Stair sensors on the underside of a floor robot need a cover that keeps dirt out and gathers their infrared light. Each emitter and each receiver has one, so 1,600,000 are needed a year.

Sizes are from the ledge on which the cover rests, 20 mm above the floor:

- The seat above the ledge is 7.2 x 5.4 mm.
- The opening through the ledge is 6.3 x 4.7 mm and widens downward. The holder's outer face lies 2.5 mm below the ledge, and nothing may stand out beyond it.
- The circuit board lies 5 mm above the ledge. Emitter and receiver are small parts on its underside.
- Room light should be held back.
- It meets dust, damp and wiping with a cloth.

The cover has to act as filter and lens at once. Polycarbonate can be dyed to pass infrared and stop visible light, and it bears wiping, so one moulding does both.

The pane is 7.1 x 5.3 x 1.2 mm and drops into its seat with 0.05 mm a side. It overlaps the ledge by 0.3 to 0.4 mm all round, enough for a line of glue. On its outer face stands a dome 4 mm wide and 1 mm high, which is part of a sphere of 2.5 mm radius. With a refractive index of 1.58 its focal length is 2.5 / 0.58 = 4.3 mm. Measured through the pane, the focus falls about 0.9 mm in front of the board, close to a small part mounted there. The dome ends 1.5 mm inside the holder's face. The mould parts at the pane's outer face, where the dome begins.

The part in FreeCAD (millimetres):

```python
"""Cliff window. A pane with a lens on its outer face."""

import math

import FreeCAD as App
import Part
from FreeCAD import Vector

pane = Part.makeBox(7.1, 5.3, 1.2, Vector(-7.1 / 2, -5.3 / 2, 0))
corners = [e for e in pane.Edges if e.BoundBox.ZLength > 1]
pane = pane.makeFillet(0.6, corners)

# The cap of a 2.5 sphere, from its lowest point at z = -1 up to the pane at z = 0
rim = -math.degrees(math.asin(1.5 / 2.5))
lens = Part.makeSphere(2.5, Vector(0, 0, 1.5), Vector(0, 0, 1), -90, rim, 360)

window = pane.fuse(lens).removeSplitter()

result = window
Part.show(result)
```
